An eight-channel pipette's head is a flat case split at mid-plane; this is its upper half. Distances run from the cones' noses, 9 mm apart. Each cone widens from 5.75 to 7.6 mm at 27.2 mm. Its seal stack ends at 35.2 mm, pushing back with about 14 N, and a 3.2 mm piston goes on through. A piston bar, 70.2 x 8.6 mm, moves between 37.5 and 62.5 mm. An ejector frame, 73.4 mm wide, reaches from the open front to 80.4 mm, standing 3.8 mm above the split as far as 25.5 mm and 3.3 mm beyond; its 9 mm stem runs on up the neck. There a 20.2 mm flange, 1.6 mm thick, turns at 102 mm on a 17.6 mm journal above a 14 x 2 mm O-ring, and a 4.8 mm bush centres the rod at 100 mm. Screws of 2.2 mm come from below at 36 and 66 mm, 40.1 mm off centre, and at 84.5 and 97 mm, 7.9 mm off. Steam at 121 °C; 20,000 a year.

PP-GF30 stands the steam at a low price and stays stiff in a wide, thin case. The half is 7.5 mm high, 11.5 mm at the neck, with 1.8 mm walls, and moulds in a straight pull because every rib and boss rises from the roof toward the split.

Three cross ribs hold the channels. The first seats the cone under its shoulder at 27.2 mm and the second steadies its wide part. The third holds down the seal stack at 35.2 mm, with 3.9 mm holes for the pistons. Between the first and third, the stack's own push clamps each cone.

Two lengthwise ribs guide the piston bar and ejector frame with 0.15 mm of clearance. In the neck, a 2.3 mm web backs the O-ring and centres the bush, with openings for the ejector's stem, and a lip closes over the flange.

Eight bosses have 1.75 mm pilot holes. Spigots 0.8 mm high on them locate the lower half.

CAD program (CadQuery, mm):

```python
"""Upper shell."""

import math
import cadquery as cq

DRAFT = 0.6
SLOPE = math.tan(math.radians(DRAFT))
PISTON_D = 3.2
CHANNELS, PITCH = 8, 9  # pitch 9 of a 96-well plate
CHANNEL_Y = [PITCH * (k - (CHANNELS - 1) / 2) for k in range(CHANNELS)]
CONE_D, CONE_L, GLAND_D, GLAND_X = 5.75, 34, 7.6, 27.2
RING_TOP_X = CONE_L + 1.2
BAR_TOP_X = 61
BAR_Z = 4.3
BAR_STOP_X = BAR_TOP_X + 1.5  # reached only with the head off
BUSH_D = 4.8
BUSH_CONE = 0.6
BUSH_SUNK = 0.4
HEAD_X, SHOULDER_X, HEAD_Z, WALL = 15, 82.3, 7.5, 1.8
HEAD_SIDE = [(HEAD_X, -41.7), (38, -43.7), (63, -44.8), (80.8, -40.1)]
HEAD_CORNERS = [(HEAD_SIDE[0], 4.5), (HEAD_SIDE[2], 12), (HEAD_SIDE[3], 7)]
HEAD_CROWN = [(35, HEAD_Z), (45.5, 5.2)]
NECK_R, NECK_X, NECK_LINE_X = 11.5, 106.3, 100
SPINE = [(19, 7.2), (48, 9.8), (SHOULDER_X, NECK_R)]
FLUTE_X, FLUTE_Y, FLUTE_W, FLUTE_DEEP = (53, 58), 10.5, 2, 0.5
HEAD_SCREWS = [(x, side * y) for x, y in ((36, 40.1), (66, 40.1), (84.5, 7.9), (97, 7.9)) for side in (1, -1)]
PILOT_D = 1.75
RIB = 1.4
GUIDE_Y = 18
WEB_X, WEB_T, FLANGE_X, FLANGE_T, FLANGE_R = 100.4, 2.3, 102, 1.6, 10.1  # swivel
JOURNAL_R, JOURNAL_L, ABUTMENT_R = 8.8, 1.8, 10.4
FRICTION_BORE, FRICTION_CORD = 14, 2  # O-ring, squeezed 20 %
BUSH_X = WEB_X - BUSH_SUNK
COMB_Y, COMB_Z = 36.7, 3.8
LEG = 1.2
FRAME_Z = 3.3
STEM_R = 4.5
PRONG_GAP = 5.5


def bored(points):
    """Revolves (x, radius) about x."""
    profile = [(points[0][0], 0), *points, (points[-1][0], 0)]
    return cq.Workplane("XY").polyline(profile).close().revolve(360, (0, 0, 0), (1, 0, 0))


def block(plane, u0, u1, high, deep, v=0, taper=DRAFT):
    """A rectangular pad or pocket from u0 to u1."""
    return cq.Workplane(plane).center((u0 + u1) / 2, v).rect(u1 - u0, high).extrude(deep, taper=taper)


def up(z):
    return cq.Plane((0, 0, z), (1, 0, 0), (0, 0, 1))


def down(z):
    return cq.Plane((0, 0, z), (1, 0, 0), (0, 0, -1))


def head_form(inset=0):
    """Half of the head above its parting, set in by inset."""
    (flat_y, top), (edge_y, edge_z) = HEAD_CROWN
    far_side = [(x, -y) for x, y in HEAD_SIDE]
    outline = (
        cq.Workplane("XY")
        .moveTo(*HEAD_SIDE[0])
        .threePointArc(HEAD_SIDE[1], HEAD_SIDE[2])
        .lineTo(*HEAD_SIDE[3])
        .lineTo(SHOULDER_X, 0)
        .lineTo(*far_side[3])
        .lineTo(*far_side[2])
        .threePointArc(far_side[1], far_side[0])
        .close()
    )
    face = cq.Face.makeFromWires(outline.val())
    for corner, radius in HEAD_CORNERS:
        face = face.fillet2D(radius, [v for v in face.Vertices() if math.dist((v.X, -abs(v.Y)), corner) < 0.1])
    wire = face.outerWire()
    if inset:
        wire = wire.offset2D(-inset)[0]

    crown = (
        cq.Workplane("YZ")
        .moveTo(0, top - inset)
        .lineTo(flat_y, top - inset)
        .tangentArcPoint((edge_y, edge_z - inset), relative=False)
        .lineTo(edge_y, 0)
        .lineTo(0, 0)
        .mirrorY()
        .extrude(NECK_X)
    )
    form = cq.Workplane(obj=wire).toPending().extrude(top + 1, taper=2).intersect(crown)
    if not inset:
        form = form.edges().filter(
            lambda e: e.Center().z > 4.5 and not (abs(abs(e.Center().y) - flat_y) < 0.01 and e.Length() > 50)
        ).fillet(0.8)

    spine = [(x, r - inset) for x, r in SPINE]
    neck = (
        cq.Workplane("XY")
        .moveTo(*spine[0])
        .threePointArc(spine[1], spine[2])
        .lineTo(NECK_X + 1, NECK_R - inset)
        .lineTo(NECK_X + 1, 0)
        .lineTo(spine[0][0], 0)
        .close()
        .revolve(180, (0, 0, 0), (1, 0, 0))
    )
    return form.union(neck).intersect(block(up(0), 0, NECK_X - 2 * inset, 100, NECK_R + 1))


def head_openings():
    """The slot for the ejector bar and the bore for the neck adapter."""
    slot = block(up(-1), HEAD_X - 4, HEAD_X + WALL + 1, 2 * COMB_Y + 0.6, COMB_Z + 1.2, taper=1)
    lip = FLANGE_X + FLANGE_T + JOURNAL_L - 0.1
    return slot.union(
        bored([(FLANGE_X, JOURNAL_R + 0.1), (lip, JOURNAL_R + 0.1), (lip, ABUTMENT_R + 0.15), (NECK_X + 4, ABUTMENT_R + 0.15)])
    )


def shell(boss_r):
    """What both halves share; ribs and bosses are left standing in the room inside."""
    root, rib_y = down(NECK_R), 2 * (COMB_Y - LEG - 0.2)
    lean, rod = (NECK_R - GLAND_D / 2) * SLOPE, BUSH_D / 2 - BUSH_CONE
    # for the ejector's stem, through the web
    ways = bored([(WEB_X - 3, STEM_R + 0.2), (WEB_X + 1, STEM_R + 0.2)]).cut(
        block(down(STEM_R + 1), WEB_X - 4, WEB_X + 2, PRONG_GAP - 0.4, 2 * STEM_R + 2)
    )

    room = (
        head_form(WALL)
        .cut(block(root, GLAND_X - RIB - 2 * lean, GLAND_X + lean, rib_y, NECK_R))
        .cut(block(root, CONE_L - RIB - 0.4, CONE_L - 0.2, rib_y - 1.4, NECK_R))
        .cut(block(root, RING_TOP_X - lean, RING_TOP_X + RIB + lean, rib_y, NECK_R))
        .cut(block(root, WEB_X - WEB_T, WEB_X + 0.04, 2 * NECK_R, NECK_R))
    )
    for side in (1, -1):
        room = room.cut(block(root, RING_TOP_X + 1, SHOULDER_X, RIB, NECK_R - BAR_Z - 0.15, v=side * GUIDE_Y))
        room = room.cut(block(root, BAR_STOP_X - lean, SHOULDER_X, RIB, NECK_R - FRAME_Z - 0.15, v=side * GUIDE_Y))
    boss = cq.Solid.makeCone(boss_r, boss_r + NECK_R * SLOPE, NECK_R)
    room = room.cut(cq.Workplane("XY").pushPoints(HEAD_SCREWS).eachpoint(lambda loc: boss.moved(loc)))

    # Each cone has a seat on its shank and one on its gland; the piston passes the third rib
    for x, r in ((GLAND_X - RIB, CONE_D / 2 + 0.03), (CONE_L - RIB - 0.3, GLAND_D / 2 - 0.04), (RING_TOP_X, PISTON_D / 2 + 0.35)):
        room = room.union(
            cq.Workplane("YZ", origin=(x - 0.4, 0, 0))
            .pushPoints([(y, 0) for y in CHANNEL_Y])
            .circle(r)
            .extrude(RIB + 0.8)
        )
    for side in (1, -1):
        # leads the web over the friction ring
        room = room.union(
            cq.Workplane("XZ", origin=(0, side * (FRICTION_BORE + FRICTION_CORD) / 2, 0))
            .polyline([(WEB_X - 0.6, 0), (WEB_X + 0.1, 0), (WEB_X + 0.1, 1.5)])
            .close()
            .extrude(1.75, both=True)
        )
    room = (
        room.union(ways)
        .union(bored([(WEB_X - 3, rod), (BUSH_X, rod), (BUSH_X + BUSH_CONE, BUSH_D / 2)]))
        # the friction ring holds the flange up
        .union(bored([(FLANGE_X - 0.3, FLANGE_R + 0.15), (FLANGE_X + FLANGE_T, FLANGE_R + 0.15)]))
    )

    neck_line = (
        cq.Workplane("XY")
        .polyline([(NECK_LINE_X, NECK_R - 0.25), (NECK_LINE_X + 0.5, NECK_R + 0.25), (NECK_LINE_X - 0.5, NECK_R + 0.25)])
        .close()
        .revolve(360, (0, 0, 0), (1, 0, 0))
    )
    flutes = (
        cq.Workplane(down(HEAD_Z))
        .pushPoints([(x, side * (FLUTE_Y + 18)) for x in FLUTE_X for side in (1, -1)])
        .slot2D(36, FLUTE_W, 90)
        .extrude(FLUTE_DEEP, taper=15)
    )
    return head_form().cut(room).cut(head_openings()).cut(neck_line).cut(flutes)


# spigots locate the halves
screws = cq.Workplane("XY", origin=(0, 0, -0.8)).pushPoints(HEAD_SCREWS)
spigots = screws.circle(1.9).extrude(0.8)
pilots = (
    cq.Workplane("XY", origin=(0, 0, -0.8))
    .pushPoints(HEAD_SCREWS)
    .circle(PILOT_D / 2)
    .extrude(6.5)
)

result = shell(2.3).union(spigots).cut(pilots)
```
